- Ties a chuck's wedge to its drawbar and leads purge gas forward.
- Datum: the wedge's inner floor, where the head seats; plus is toward the work.
- The floor is 16 mm thick with an 11 mm hole, in a 26 mm wide recess. Behind it the drawbar has an M10 thread, 18 mm deep, and a gas bore.
- A fixed nozzle with a 10 mm bore starts at +36 mm and is bored to +71 mm. The screw travels 25 mm forward from the datum position and must stay sealed in it throughout.
- It is tightened through a 20 mm hole before the nozzle goes in.
- Pull: 990 N, repeated at each clamping.
- Argon at 0.5 bar; no rust.
- 10 pieces yearly.

One part has to be bolt, pipe and sliding seal, so it is turned from 303 bar and bored through, 4 mm in the shank and 5 mm ahead.

The M10 shank is 30 mm long: 16 mm through the floor and 14 mm into the drawbar. Tightened to 8 N·m it holds about 4 kN, four times the pull, so the joint does not open. In the 7.7 mm thread relief, less the bore, that is 4000 / 34 = 118 MPa.

The head is 10 mm high, a 13 mm hexagon on a 16 mm flange. A deep socket fits over the spigot and through the hole. Moved forward, the head's top is at +35 mm, 1 mm short of the nozzle.

The 9.8 mm spigot ends at 43 mm. Its O-ring groove at 38 to 40 mm is inside the nozzle at both ends of the stroke. The hexagon is milled after turning.

The model, in CadQuery:

```python
"""Draw screw."""

import math

import cadquery as cq

LEAD = 0.5  # lead-in chamfer

GAS_BORE, SCREW_L, SCREW_RELIEF, SCREW_HEAD = 4, 30, (7.7, 3), (16, 10)
SCREW_FLATS, SCREW_FLANGE = 13, 2  # a hexagon on a flange: a deep socket reaches it through the nozzle's hole
SPIGOT_D = 9.8
SPIGOT_BORE = 5
SPIGOT_END = 43
SPIGOT_GROOVE_D = 7.6
SPIGOT_GROOVE = (38, 40)

# (radius, z) corners of the half section
DRAW_SCREW = [
    (GAS_BORE / 2, -SCREW_L),
    (10 / 2 - 1, -SCREW_L),
    (10 / 2, -SCREW_L + 1),
    (10 / 2, -SCREW_RELIEF[1]),
    (SCREW_RELIEF[0] / 2, -SCREW_RELIEF[1]),
    (SCREW_RELIEF[0] / 2, 0),
    (SCREW_HEAD[0] / 2 - 0.3, 0),
    (SCREW_HEAD[0] / 2, 0.3),
    (SCREW_HEAD[0] / 2, SCREW_HEAD[1] - LEAD),
    (SCREW_HEAD[0] / 2 - LEAD, SCREW_HEAD[1]),
    (SPIGOT_D / 2, SCREW_HEAD[1]),
    (SPIGOT_D / 2, SPIGOT_GROOVE[0]),
    (SPIGOT_GROOVE_D / 2, SPIGOT_GROOVE[0]),
    (SPIGOT_GROOVE_D / 2, SPIGOT_GROOVE[1]),
    (SPIGOT_D / 2, SPIGOT_GROOVE[1]),
    (SPIGOT_D / 2, SPIGOT_END - LEAD),
    (SPIGOT_D / 2 - LEAD, SPIGOT_END),
    (SPIGOT_BORE / 2, SPIGOT_END),
    (SPIGOT_BORE / 2, SCREW_HEAD[1] / 2),
    (GAS_BORE / 2, SCREW_HEAD[1] / 2 - 0.2),
]

screw = cq.Workplane("XZ").polyline(DRAW_SCREW).close().revolve(360, (0, 0, 0), (0, 1, 0))

# everything outside the hexagon, above the flange; the hexagon has a corner on +y
around_hexagon = (
    cq.Workplane(cq.Plane(origin=(0, 0, SCREW_FLANGE), xDir=(0, 1, 0), normal=(0, 0, 1)))
    .circle(SCREW_HEAD[0])
    .polygon(6, SCREW_FLATS / math.cos(math.pi / 6))
    .extrude(SCREW_HEAD[1] - SCREW_FLANGE)
)

result = screw.cut(around_hexagon)
```
